Background: a vertical air cylinder pushes its piston rod upward through an aluminium top cap. The rod needs a guide there.

Requirements:
- Rod: ground, hard-chromed, 44.96 mm diameter; stroke 190 mm at up to 80 mm/s.
- Cap: 32 mm thick at the rod, bored 53 mm. A wiper takes the outer 5 mm of the bore. On the inner side is a recess 62 mm across and 4 mm deep, and nothing may stand proud of the cap's inner face.
- The room below the cap is vented, so the guide need not seal.
- Side load is small, since a floating joint sits between rod and load. Friction must stay low, because the operator feels it.
- 1.5 million strokes; 100 pieces a year.

Low friction on a chromed rod, with little side load, suits a plain bronze bush, as long as it is greased; a ball guide would cost more and wants a hardened shaft. I turn it from phosphor bronze bar, with bore and seat in one chucking so they run true to each other.

The 53.05 mm outside is a light press in the 53 mm bore. Pressing closes the hole by about 0.03 mm, so I bore it to 45.08 and leave some 0.09 mm of clearance on the rod.

Below the wiper, 23 mm of bore remains, and the body fills it. A 61 x 4 mm flange lies in the inner recess, flush with the cap. It stops the bush at the right depth, and the rod's upward rub only seats it harder. Small chamfers at both mouths keep the edges off the chrome.

A smooth bore has nowhere to hold grease, and solid bronze does not lubricate itself: over 1.5 million strokes, or 285 km, it would run dry, drag and wear. So I cut two grooves round the bore, 3 mm wide and 0.8 mm deep, centred 9 mm from either end, with their edges broken; they are packed with grease at assembly.

CAD program (CadQuery, mm):

```python
"""Rod bush, drawn upside down: z = 0 is the floor of the cap's inner recess, and +z points down into the cylinder."""

import cadquery as cq

EDGE = 0.5  # lead-in of bores and shaft ends
ROD_D = 45
TOP_CAP_T = 28
TOP_SPIGOT = 4
BUSH_D, BUSH_FLANGE_D, BUSH_FLANGE, BUSH_BORE, WIPER_W = 53, 61, 4, ROD_D + 0.08, 5  # pressing closes the bore by 0.03
GROOVE_W, GROOVE_DEEP, GROOVE_IN, GROOVE_EDGE = 3, 0.8, 9, 0.3  # grease grooves: width, depth, middle from either end, broken edges


def turned(points):
    """Revolves (diameter, z) points about z."""
    return (
        cq.Workplane("XZ")
        .polyline([(d / 2, z) for d, z in points])
        .close()
        .revolve(360, (0, 0, 0), (0, 1, 0))
    )


d, low = BUSH_D + 0.05, BUSH_FLANGE + WIPER_W - TOP_CAP_T - TOP_SPIGOT
half, root, mouth = GROOVE_W / 2, BUSH_BORE + 2 * GROOVE_DEEP, BUSH_BORE + 2 * GROOVE_EDGE
grooves = [p for z in (BUSH_FLANGE - GROOVE_IN, low + GROOVE_IN) for p in (
    (BUSH_BORE, z + half + GROOVE_EDGE), (mouth, z + half), (root, z + half), (root, z - half), (mouth, z - half), (BUSH_BORE, z - half - GROOVE_EDGE))]
bush = turned([(ROD_D + 1, low), (d - 1, low), (d, low + 1), (d, 0), (BUSH_FLANGE_D, 0), (BUSH_FLANGE_D, BUSH_FLANGE - EDGE), (BUSH_FLANGE_D - 1, BUSH_FLANGE),
               (ROD_D + 1, BUSH_FLANGE), (BUSH_BORE, BUSH_FLANGE - EDGE), *grooves, (BUSH_BORE, low + EDGE)])

result = bush
```
